Under a hexacopter's 44 mm carbon arm, this piece holds a landing leg and one end of a brace to the next arm. All positions are from the arm's axis. A cap closes over the tube with a 1 mm split; it has 3.4 mm holes 7 mm to each side along the arm and 30 mm to each side across, and its screw faces lie 14 mm up. The 14 mm leg rises upright through both tube walls, which take its side load, and ends against the cap. The brace's tongue, 6 mm thick with a nose of 6 mm radius, turns on an upright M3 bolt 42 mm out and 8 mm down. A landing pushes the leg up with 150 N, which the cap passes to this piece; the brace pulls or pushes with up to 173 N. Eight a year, for outdoor use up to 40 °C.

Saddle, leg socket and brace fork point three ways, and eight a year pay for no mould, so I print the piece in PA12. The saddle is 28 mm long, bored 44.1 mm, with a wall of about 4 mm.

Four M3 screws join it to the cap, and each takes 150 / 4 = 38 N of the landing load. The ears reach 26 mm below the axis to suit 40 mm screws. Hexagonal pockets, 5.8 mm across and 5 mm deep, keep the nuts from turning.

The tube walls take most of the leg's side load, so the socket mainly has to keep the leg from dropping or turning. It reaches 20 mm below the ears, and its 14.3 mm bore gives about 24 mm of bonded length.

Both fork lugs are on this half, so the brace cannot pry the split open. They are 4 mm thick and 6.5 mm apart. Bearing on the bolt is 173 / (2 x 4 x 3) = 7 MPa.

CAD program (FreeCAD, mm):

```python
"""Leg collar."""

import math

import FreeCAD as App
import Part
from FreeCAD import Vector

CLEAR = {2: 2.4, 3: 3.4, 4: 4.5}  # clearance holes
LEAD_IN = 0.5
CLAMP_BORE = 44.1
PINCH = 1
COLLAR_D = 52
COLLAR_W = 28
EAR_X = 7
EAR_Y = 30
EAR_D = 11
EAR_DOWN = 26
NUT_POCKET = 5
NUT_POCKET_AF = 5.8
FORK_Y, FORK_Z, FORK_T, FORK_GAP = 42, -8, 4, 6.5  # both lugs are on the lower half
END_D = 12
LEG_BORE = 14.3
LEG_SOCKET_D = 21
LEG_SOCKET_L = 20
SIDES = (-1, 1)


def grid(pitches, x=0, y=0):
    return [(x + i * pitches[0] / 2, y + j * pitches[1] / 2) for i in SIDES for j in SIDES]


EARS = grid((2 * EAR_X, 2 * EAR_Y))


def blind_holes(shape, points, d, depth, z=0):
    """Holes that run up from z."""
    for x, y in points:
        shape = shape.cut(Part.makeCylinder(d / 2, depth, Vector(x, y, z)))
    return shape


def arm_cylinder(d):
    """A cylinder along x, as long as the collar is wide."""
    cylinder = Part.makeCylinder(d / 2, COLLAR_W, Vector(0, 0, -COLLAR_W / 2))
    return cylinder.rotated(Vector(0, 0, 0), Vector(0, 1, 0), 90)


def collar_half(way, ear_h):
    """x along the arm; way is 1 for the upper half and -1 for the lower."""
    z = PINCH / 2 if way > 0 else -PINCH / 2 - COLLAR_D
    half = arm_cylinder(COLLAR_D).common(
        Part.makeBox(2 * COLLAR_D, 2 * COLLAR_D, COLLAR_D, Vector(-COLLAR_D, -COLLAR_D, z))
    )

    z = PINCH / 2 if way > 0 else -ear_h
    height = ear_h - PINCH / 2
    blocks = []
    for width, length in ((2 * EAR_X + EAR_D - 2, 2 * EAR_Y), (2 * EAR_X, 2 * EAR_Y + EAR_D / 2)):
        blocks.append(Part.makeBox(width, length, height, Vector(-width / 2, -length / 2, z)))
    rounds = [Part.makeCylinder(EAR_D / 2, height, Vector(x, y, z)) for x, y in EARS]
    ears = blocks[0].multiFuse(blocks[1:] + rounds).removeSplitter()

    half = half.fuse(ears).removeSplitter()
    half = half.cut(arm_cylinder(CLAMP_BORE))
    return blind_holes(half, EARS, CLEAR[3], 2 * ear_h, -ear_h).removeSplitter()


def fork_lug(way):
    """Above (1) or below (-1) the brace's tongue, with a lead-in toward it."""
    z = FORK_Z + way * FORK_GAP / 2
    r = END_D / 2
    root = EAR_Y + CLEAR[3] / 2
    a, b = Vector(-r, root, z), Vector(r, root, z)
    c, d = Vector(r, FORK_Y, z), Vector(-r, FORK_Y, z)
    outline = Part.Wire([
        Part.LineSegment(a, b).toShape(),
        Part.LineSegment(b, c).toShape(),
        Part.Arc(c, Vector(0, FORK_Y + r, z), d).toShape(),
        Part.LineSegment(d, a).toShape(),
    ])
    lug = Part.Face(outline).extrude(Vector(0, 0, way * FORK_T))
    edges = [
        e for e in lug.Edges
        if abs(e.CenterOfMass.z - z) < 1e-3 and e.CenterOfMass.y > root + 1e-3
    ]
    lug = lug.makeChamfer(LEAD_IN, edges)
    return blind_holes(lug, [(0, FORK_Y)], CLEAR[3], FORK_T, min(z, z + way * FORK_T))


def forked_half():
    body, lugs = collar_half(-1, EAR_DOWN), [fork_lug(way) for way in SIDES]
    half = body.multiFuse(lugs).removeSplitter()
    r = NUT_POCKET_AF / 2 / math.cos(math.radians(30))
    for x, y in EARS:
        corners = [
            Vector(x + r * math.cos(math.radians(60 * i)), y + r * math.sin(math.radians(60 * i)), -EAR_DOWN)
            for i in range(6)
        ]
        hexagon = Part.Face(Part.makePolygon(corners + corners[:1]))
        half = half.cut(hexagon.extrude(Vector(0, 0, NUT_POCKET)))
    return half


body, depth = forked_half(), EAR_DOWN + LEG_SOCKET_L
collar = body.fuse(Part.makeCylinder(LEG_SOCKET_D / 2, LEG_SOCKET_L, Vector(0, 0, -depth)))
collar = blind_holes(collar, [(0, 0)], LEG_BORE, depth, -depth).removeSplitter()
rims = [
    e for e in collar.Edges
    if isinstance(e.Curve, Part.Circle) and abs(e.CenterOfMass.z + depth) < 1e-3
]
collar = collar.makeChamfer(LEAD_IN, rims)

result = collar
Part.show(result)
```
